Two neighbouring levers of a lathe chuck must be pulled equally even when one stops before the other, and this rocking part shares the 12.7 kN between them. With the chuck's axis as datum, it turns up to 10.5° either way on an 11.97 mm radial pin, between a hub face at radius 29 mm and a wing face at 46.2 mm, and needs 0.7 mm of slide along the pin; the levers come in at 30° to either side of the pin, each ending in a 17.96 mm ball whose centre moves between radius 42.6 and 47.5 mm and whose tip reaches in to 35.5 mm. Grease arrives through the levers and must go on to the pin, and 900 are needed a year.

Equal sharing needs equal arms, so the part is symmetric about its pivot. Its shape is a chevron, so that each 18 mm eye lies square to its lever and the ball can slide along it. It is milled from 16MnCr5, case-hardened, and ground in all three bores.

It is 16 mm thick at the pin, which leaves 1 mm at the hub for the slide. At 26 mm high it has 4 mm of wall above and below each eye. Bending at the pivot is 6,330 x 22.9 N·mm on a section of about 1,625 mm³, or 90 MPa.

The eyes are blind, with their floors at radius 34.5 mm. That leaves about 2.5 mm between each eye and the grease groove beside it in the pivot bore; eyes cut right through would just break into the grooves. The blind ends also collect the grease, and a 2 mm cross hole leads it to two broached grooves in the pivot bore, on the sides that carry no load.

The model, in OpenSCAD:

```openscad
// Seesaw.

$fn = 96;
eps = 0.01;

RIM_CHAMFER = 1;
FEED_D = 2;
SEESAW_GREASE_X = 41;
SEESAW_GROOVES = [14, 3, 0.5];  // width, height, corner radius
BALL_D = 18;
SEESAW_IN = 30;
SEESAW_OUT = 46;
SEESAW_H = 26;
SEESAW_FILLET = 8;
EYE_IN = 31.5;
EYE_FLOOR = 34.5;
EYE_OUT = 50.5;
EYE_SIDE = 13.5;
SEESAW_PIN_D = 12;

function eye(along, across) =
    [along * cos(30) - across * sin(30), along * sin(30) + across * cos(30)];

function meets(along, x) = eye(along, (along * cos(30) - x) / sin(30));

// Closes a run of points with its mirror image across the x axis.
module symmetric(points) {
    polygon(concat(points,
                   [for (i = [len(points) - 1 : -1 : 0]) [points[i][0], -points[i][1]]]));
}

// The outer sides of the chevron, running on past its inner corners.
module outer_outline() {
    symmetric([eye(EYE_IN - 5, EYE_SIDE), eye(EYE_OUT, EYE_SIDE), meets(EYE_OUT, SEESAW_OUT)]);
}

// The hollow of the chevron, running out past its ends.
module inner_outline(grow = 0) {
    offset(r = SEESAW_FILLET + grow)
        offset(delta = -SEESAW_FILLET)
            symmetric([meets(EYE_IN, SEESAW_IN), eye(EYE_IN, EYE_OUT)]);
}

module inner_cutter() {
    linear_extrude(SEESAW_H + 2, center = true)
        inner_outline();
    for (side = [0, 1])
        mirror([0, 0, side])
            hull()
                for (grow = [-eps, RIM_CHAMFER + eps])
                    translate([0, 0, SEESAW_H / 2 - RIM_CHAMFER + grow])
                        linear_extrude(eps / 10)
                            inner_outline(grow);
}

// The chamfered chevron, before its eyes and pivot bore are cut.
module chevron() {
    difference() {
        hull() {
            linear_extrude(SEESAW_H - 2 * RIM_CHAMFER, center = true)
                outer_outline();
            linear_extrude(SEESAW_H, center = true)
                offset(delta = -RIM_CHAMFER)
                    outer_outline();
        }
        inner_cutter();
    }
}

module seesaw() {
    difference() {
        chevron();
        for (angle = [-30, 30])
            rotate([0, 0, angle])
                translate([EYE_FLOOR, 0, 0])
                    rotate([0, 90, 0])
                        cylinder(d = BALL_D, h = EYE_OUT);
        // pivot bore, with a grease groove on each unloaded side
        rotate([90, 0, 90])
            linear_extrude(SEESAW_OUT + eps) {
                circle(d = SEESAW_PIN_D);
                offset(r = SEESAW_GROOVES[2])
                    square([SEESAW_GROOVES[0] - 2 * SEESAW_GROOVES[2],
                            SEESAW_GROOVES[1] - 2 * SEESAW_GROOVES[2]], center = true);
            }
        // leads the grease on, and vents the eyes
        translate([SEESAW_GREASE_X, 0, 0])
            rotate([90, 0, 0])
                cylinder(d = FEED_D, h = 2 * EYE_OUT, center = true);
    }
}

seesaw();
```
